This shaft carries and turns a robot's arm. Distances run outward along its axis from the inner bearing's inner face. Two bearings, 20 x 32 x 7 mm, sit at 0 to 7 and 50 to 57. A gear wheel butts on the inner end at -5, with four M3 screws at 45° on a 14 mm circle and a 3 mm pin at 0°. A circlip near 60 leaves a 22.9 mm passage, and the housing ends at 69. The arm's plate seats at 78.6: a 20.3 mm centre hole, four M4 screws at 45° on a 40 mm circle, and a 3 mm locating pin at 270° on it. At 90° an M6 screw head, 20 mm off axis, must reach back into a stop slot in the housing. Leads in a sleeve 8 mm across pass through the middle. A child pulling the arm bends the shaft with 34.5 N m; the drive gives 12 N m at most. 600 a year, indoors.

Bending governs. With an 8 mm bore for the leads, the 20 mm journal has a section modulus of 765 mm³, so 34.5 N m gives 45 MPa. C45 takes that easily, and steel holds the small M3 threads well: they have only 1.5 mm of wall to the bore and to the outside.

Beyond the outer bearing the shaft steps to 22 mm. That gives the inner ring a shoulder and still passes the circlip with 0.45 mm a side. Between the bearing seats it is 0.4 mm thinner, so the outer bearing needn't be pressed along the whole shaft.

A hub 52 mm across and 9 thick carries the arm. Its underside stands at 69.6, clear of the housing by 0.6 mm. It has four M4 threads, an M6 thread for the stop screw and a blind 3 mm pin hole. A 20 mm pilot, 3 mm high, centres the arm's plate.

The shaft is turned from bar, then drilled and tapped in a jig, which sets the angles between both ends, and blackened.

The model, in build123d:

```python
"""Shoulder shaft."""

import math
from collections import namedtuple
from build123d import *

def sin(angle):
    return math.sin(math.radians(angle))


def cos(angle):
    return math.cos(math.radians(angle))


def tan(angle):
    return math.tan(math.radians(angle))


def polar(radius, count, start=0):
    return [(radius * cos(start + 360 * k / count), radius * sin(start + 360 * k / count)) for k in range(count)]


WALL = 3  # formed ABS shells
BOND = 0.1  # glue line
ARM_X = 228
ARM_REST = 5
FLIP = Location((0, 0, 0), (180, 0, 0))
PITCH = {3: 0.5, 4: 0.7, 5: 0.8, 6: 1}
TUBE = 25
UPRIGHT_X = 165
BEAM_HALF = UPRIGHT_X - TUBE / 2
BEARING_W = 7
SHAFT_END = -5
GEAR_PIN_D = 3
GEAR_TAP = 8
DOWEL_D = 3
DOWEL_DEEP = 5
RELIEF = 0.2
ARM_PILOT, PILOT_L, HUB_D, HUB_T, HUB_PCD, DOG = 20, 3, 52, 9, 40, 6  # the head of an M6 screw is the shoulder's stop dog
ARM_PLATE_Z = WALL + BOND
SHOULDER_RANGE = (-20 - ARM_REST, 90 - ARM_REST)
Circlip = namedtuple("Circlip", "thick back lug gap groove slot")  # groove and slot: the groove's diameter and width
SHOULDER_CLIP = Circlip(1.2, 3.2, 5.4, 6.6, 33.7, 1.3)
Drive = namedtuple("Drive", "shaft seat barrel flange circle spigot length land clip step abutment bore gear_circle swing")
SHOULDER_DRIVE = Drive(20, 32, 42, 70, 61, 38, 69, 12, SHOULDER_CLIP, 22, 0, 8, 14, SHOULDER_RANGE[1] - SHOULDER_RANGE[0])  # 6804 bearings
DOG_AT = (0, HUB_PCD / 2)
HUB_DOWEL = (0, -HUB_PCD / 2)


def prism(face, plane, start, end):
    """A sketch on a plane, extruded from start to end."""
    with BuildPart() as part:
        with BuildSketch(plane.offset(start)):
            add(face)
        extrude(amount=end - start, dir=plane.z_dir)
    return part.part


def tap(d, depth):
    """A blind tapped hole below z = 0, with its core hole and the drill's point."""
    core, drilled = (d - PITCH[d]) / 2, depth + 2 * PITCH[d]
    return turned([(0, 0), (d / 2, 0), (d / 2, -depth), (core, -depth), (core, -drilled), (0, -drilled - core / tan(59))])


def blind(d, depth):
    """A drilled hole below z = 0."""
    return turned([(0, 0), (d / 2, 0), (d / 2, -depth), (0, -depth - d / 2 / tan(59))])


def turned(profile):
    """A polygon of (radius, z), revolved about z."""
    with BuildPart() as part:
        with BuildSketch(Plane.XZ):
            Polygon(*profile, align=None)
        revolve(axis=Axis.Z)
    return part.part


def circles(*groups):
    """A sketch of holes, from pairs of diameter and places."""
    with BuildSketch() as sketch:
        for d, places in groups:
            with Locations(*places):
                Circle(d / 2)
    return sketch.sketch


def shaft_relief(drive):
    r, low, high = drive.shaft / 2, BEARING_W + 2, drive.length - drive.land - BEARING_W - 2
    return [(r, low), (r - RELIEF, low + 1), (r - RELIEF, high - 1), (r, high)]


def journal(drive):
    r, top = drive.shaft / 2, drive.length - drive.land + drive.abutment
    return [(r - 0.5, SHAFT_END), (r, SHAFT_END + 0.5), (r, top), (drive.step / 2, top)]


HUB_Z = ARM_X + ARM_PLATE_Z - BEAM_HALF
SHOULDER_SHAFT = [*journal(SHOULDER_DRIVE), (journal(SHOULDER_DRIVE)[-1][0], HUB_Z - HUB_T), (HUB_D / 2, HUB_Z - HUB_T), (HUB_D / 2, HUB_Z), (ARM_PILOT / 2, HUB_Z),
                  (ARM_PILOT / 2, HUB_Z + PILOT_L - 0.5), (ARM_PILOT / 2 - 0.5, HUB_Z + PILOT_L)]


def hollow_shaft(profile, drive):
    with BuildPart() as shaft:
        add(turned([*profile[:2], *shaft_relief(drive), *profile[2:], (drive.bore / 2, profile[-1][1]), (drive.bore / 2, SHAFT_END)]))
        with Locations(*[Location((x, y, SHAFT_END)) * FLIP for x, y in polar(drive.gear_circle / 2, 4, 45)]):
            add(tap(3, GEAR_TAP), mode=Mode.SUBTRACT)
        with Locations(Location((drive.gear_circle / 2, 0, SHAFT_END)) * FLIP):
            add(blind(GEAR_PIN_D, GEAR_TAP), mode=Mode.SUBTRACT)
    return shaft.part


with BuildPart() as shaft:
    add(hollow_shaft(SHOULDER_SHAFT, SHOULDER_DRIVE))
    add(prism(circles((4, polar(HUB_PCD / 2, 4, 45)), (DOG, [DOG_AT])), Plane.XY, HUB_Z - HUB_T, HUB_Z), mode=Mode.SUBTRACT)
    with Locations((*HUB_DOWEL, HUB_Z)):
        add(blind(DOWEL_D, DOWEL_DEEP), mode=Mode.SUBTRACT)

result = shaft.part
```
